- Body-side half of a toy robot's left upper arm; a child turns the arm in clicks.
- Datum: a point on the shoulder axis; x outward along it, y back, z up.
- Shoulder shaft: 15.4 mm collar ending at x −13.5, then a 9 mm journal to x −6.6.
- Clutch ring on that shaft: 24 ramped teeth, 0.34 high, pressed inward by about 8 N with its tooth tips near x −6.3.
- Elbow: axis at z −28; link 8 mm wide on a 6 mm pin of the outer half, which ends at x −4.2 and takes a 2.3 mm screw.
- The link's stops strike this half at z −21.5, 5.4 mm before or behind the elbow axis, with 290 N.
- Outer half: seam from x −4 at the top to 3.6 at the bottom; 5 mm boss at (y 7.4, z 10) ending at x −2.8.
- 200,000 a year.

This half carries the shoulder's bearing, half of the clutch and the elbow's stops. One ABS moulding does all three.

The bore is 9.2 mm and 7 mm long, and a 15.6 mm pocket covers the shaft's collar. On the bore's outer end stand 24 ramped teeth that match the ring. Moulding them here saves a second ring.

The lower end has to take 290 N about 2 mm from its front or rear wall. At the normal 1.6 mm wall that would be near 180 MPa, which breaks ABS. It is drawn 3.5 mm thick, of which the draft leaves about 3.3 mm over the link. That gives about 42 MPa, which is at the limit of common ABS (40 to 45 MPa), so it has to be tested. The seam runs outward at the bottom, so nearly the whole width of the link strikes this one piece.

An inner cheek reaches down beside the elbow link. Both screws go in from the body side, in wells that sink their heads.

The model, in CadQuery:

```python
"""Upper arm inner left."""

import math
import cadquery as cq

ARM_OUT = 21.5
ARM_L = 28
WALL = 1.6
DRAFT = 1
PLAY = 0.2
CLEAR_D = 2.5
BOSS_D = 5
WELL_D = 5
TUBE_D = 7.2
STUB_D = 15.4
STUB_END = 8
ARM_JOURNAL_D = 9
CLUTCH_X = -6.4
CLUTCH_D = 15
CLUTCH_TEETH = 24
CLUTCH_H = 0.4
UPPER_ARM = [(-24.5, -3, 3, -6.8, -1.8, -4.2), (-20.5, -9, 9, -12.5, 2, -3.4), (-15, -12.5, 12.5, -17, 5.8, -2.8), (-3, -14.5, 14.5, -15.2, 11.2, -2.4), (8, -14.5, 14.5, -12.8, 13.2, -0.6), (16, -12, 13, -10.4, 12.8, 2), (22.5, -8, 9, -8.4, 9.4, 3.8)]
ARM_END, ARM_SCREW, ARM_SEAT = 21.5, (7.4, 10), -2.8
STOP_WALL = 3.5  # the inner shell's lower end, which the elbow's stops bear on
ELBOW_R = 6.5
ELBOW_W = 4
ELBOW_OUT = 8.6


def tan(degrees):
    return math.tan(math.radians(degrees))


def slab(u0, u1, v0, v1, h0, h1, draft=DRAFT):
    """A rectangle in y and z raised along x from h0 to h1, narrowing by the draft."""
    width, height, loss = u1 - u0, v1 - v0, 2 * abs(h1 - h0) * tan(draft)
    return (
        cq.Workplane("YZ", origin=(h0, (u0 + u1) / 2, (v0 + v1) / 2))
        .rect(width, height)
        .workplane(offset=h1 - h0)
        .rect(width - loss, height - loss)
        .loft(ruled=True)
    )


def turned(profile, at=(0, 0), corner=None, r=0):
    """A profile of corners (radius, height), revolved about the x direction through (y, z); r rounds the selected corner."""
    points = [(height, radius) for radius, height in profile]
    sketch = cq.Sketch().polygon([*points, points[0]])
    if corner:
        sketch = sketch.vertices(corner).fillet(r)
    return (
        cq.Workplane("XY")
        .placeSketch(sketch)
        .revolve(360, (0, 0, 0), (1, 0, 0))
        .rotate((0, 0, 0), (1, 0, 0), 31)
        .translate((0, *at))
    )


def post(at, h0, h1, d, draft=0.5):
    """A round boss, pin or hole at (y, z): d across at h0, narrowing toward h1 (a negative draft widens it)."""
    return turned([(0, h0), (d / 2, h0), (d / 2 - abs(h1 - h0) * tan(draft), h1), (0, h1)], at)


def even(rows, count):
    """Rows at even steps, on curves that pass through the given ones and never overshoot them."""
    steps = [math.hypot(b[0] - a[0], max(abs(v - u) for u, v in zip(a[1:4], b[1:4]))) for a, b in zip(rows, rows[1:])]
    rates = [[(v - u) / h for u, v in zip(a, b)] for a, b, h in zip(rows, rows[1:], steps)]
    slopes = [rates[0], *([2 * p * q / (p + q) if p * q > 0 else 0 for p, q in zip(a, b)] for a, b in zip(rates, rates[1:])), rates[-1]]
    out = []
    for i in range(count):
        s, k = i * sum(steps) / (count - 1), 0
        while k < len(steps) - 1 and s > steps[k]:
            s, k = s - steps[k], k + 1
        t, h = s / steps[k], steps[k]
        out.append([(1 + 2 * t) * (1 - t) ** 2 * a + t * (1 - t) ** 2 * h * p + t * t * (3 - 2 * t) * b + t * t * (t - 1) * h * q for a, b, p, q in zip(rows[k], rows[k + 1], slopes[k], slopes[k + 1])])
    return out


def body(rows, wall, sink=0.0):
    """Half a smooth body through rows (s, a0, a1, top, mid) that run down, its skin moved inward by wall; sink carries it on past the seam."""
    corners = [(1, 0), (0.9, 0.5), (0.42, 1), (-0.42, 1), (-0.9, 0.5), (-1, 0)]
    wires = []
    for k, (s, a0, a1, top, mid) in enumerate(rows):
        before, after = rows[max(k - 1, 0)], rows[min(k + 1, len(rows) - 1)]
        slopes = [(after[i] - before[i]) / (after[0] - before[0]) for i in (1, 2, 3)]
        cosines = [1 / math.hypot(1, m) for m in slopes]
        shift = wall * (slopes[1] * cosines[1] - slopes[0] * cosines[0] + slopes[2] * cosines[2]) / 3  # the skin moves along s as well
        a0 += wall / cosines[0] + slopes[0] * shift
        a1 += slopes[1] * shift - wall / cosines[1]
        top += slopes[2] * shift - wall / cosines[2]
        if a1 - a0 > 2 and top - mid > 0.8:
            low = mid - sink
            a, half, high = (a0 + a1) / 2, (a1 - a0) / 2, top - low
            points = [cq.Vector(low + high * v, a + half * u, -(s + shift)) for u, v in corners]
            wires.append(cq.Wire.makePolygon(points, close=True))
    return cq.Workplane(obj=cq.Solid.makeLoft(wires))


def bore(at, h0, tight, h1, d):
    """A hole that two core pins form: d across where they meet, with draft to both ends."""
    return turned([(0, h0), *((d / 2 + abs(h - tight) * tan(0.55), h) for h in (h0, tight, h1)), (0, h1)], at)


def tube(at, seat=0, socket=1):
    """The tube that a screw's head lies in; its end takes the boss as a spigot."""
    return post(at, seat - socket, 45, TUBE_D, -0.5)


def well(at, seat=0, socket=1):
    """The hole in that tube: socket, clearance for the shank, and the driver's way."""
    return turned([(0, seat - socket - 0.5), (BOSS_D / 2 + 0.1, seat - socket - 0.5), (BOSS_D / 2 + 0.06, seat), (CLEAR_D / 2, seat), (CLEAR_D / 2, seat + WALL), (WELL_D / 2, seat + WALL), (WELL_D / 2 + 0.5, seat + 50), (0, seat + 50)], at)


def upper_arm(wall=0.0):
    """The inner shell, built as if it were an outer one."""
    rows = [(s, a0, a1, -top, -seam) for s, a0, a1, top, _, seam in even(UPPER_ARM, 12)]
    # its lower end is drafted both ways from the elbow's knuckle
    if wall:
        end = [(-8, wall - ARM_END), (25, wall + 33 * tan(0.6) - ARM_END)]
    else:
        end = [(-8, 0.14 - ARM_END), (ELBOW_W + PLAY, -ARM_END), (25, 0.24 - ARM_END)]
    trim = cq.Workplane("XZ").polyline([*end, (25, 30), (-8, 30)]).close().extrude(30, both=True)
    return body(rows, wall, float(wall > 0)).intersect(trim)


ELBOW = (0, -ARM_L)
HUB_X = STUB_END - ARM_OUT + 0.1


def clutch_teeth():
    """A ring of ramped teeth that stand on the clutch's face."""
    inner, outer, half = ARM_JOURNAL_D / 2 + 0.5, CLUTCH_D / 2 - 0.3, tan(180 / CLUTCH_TEETH)
    ends = []
    for r in (inner, outer):
        corners = [(-0.86 * r * half, 0), (0.86 * r * half, 0), (0.1 * r * half, CLUTCH_H - 0.06), (-0.1 * r * half, CLUTCH_H - 0.06)]
        ends.append(cq.Wire.makePolygon([cq.Vector(r, u, v) for u, v in corners], close=True))
    tooth = cq.Solid.makeLoft(ends, True)
    face = cq.Location(cq.Plane(origin=(-CLUTCH_X, 0, 0), xDir=(0, 1, 0), normal=(-1, 0, 0)))
    turns = [cq.Location(cq.Vector(0, 0, 0), cq.Vector(0, 0, 1), 360 * k / CLUTCH_TEETH) for k in range(CLUTCH_TEETH)]
    return cq.Workplane("XY").newObject([tooth.moved(face * turn) for turn in turns])


def elbow_knuckle():
    block = slab(0.4 - ELBOW_R, ELBOW_R - 0.4, -ARM_L, -ARM_END + 1.2, ELBOW_W + PLAY, ELBOW_OUT - 0.8, 2)
    profile = [(0, ELBOW_W + PLAY), (ELBOW_R, ELBOW_W + PLAY), (ELBOW_R - 0.1, ELBOW_OUT - 0.8), (4.2, ELBOW_OUT - 0.6), (3.8, ELBOW_OUT), (0, ELBOW_OUT)]
    return block.union(turned(profile, ELBOW, ">>Y[-2]", 1))


def upper_arm_inner():
    cavity = (
        upper_arm(WALL)
        .cut(tube(ARM_SCREW, -ARM_SEAT))
        .cut(post((0, 0), -CLUTCH_X, 22, CLUTCH_D + 2.6, -1))
        .cut(slab(-20, 20, -ARM_L, STOP_WALL - ARM_END, ELBOW_OUT, -8))
    )
    shell = (
        upper_arm()
        .union(elbow_knuckle())
        .union(post((0, 0), 11.6, 15.2, STUB_D + 2.8, 4))
        .cut(cavity)
        .union(post(ARM_SCREW, -ARM_SEAT - 1, -ARM_SEAT + 1, TUBE_D, -0.5))
        .union(clutch_teeth())
    )
    # two screws' wells, the seat on the shoulder shaft and the journal's bore
    return (
        shell.cut(well(ARM_SCREW, -ARM_SEAT))
        .cut(well(ELBOW, ELBOW_W + PLAY, 0))
        .cut(post((0, 0), -HUB_X, 22, STUB_D + 0.2, -1))
        .cut(bore((0, 0), 2, (-HUB_X - CLUTCH_X) / 2, 20, ARM_JOURNAL_D + PLAY))
    )


result = upper_arm_inner().mirror("YZ")
```
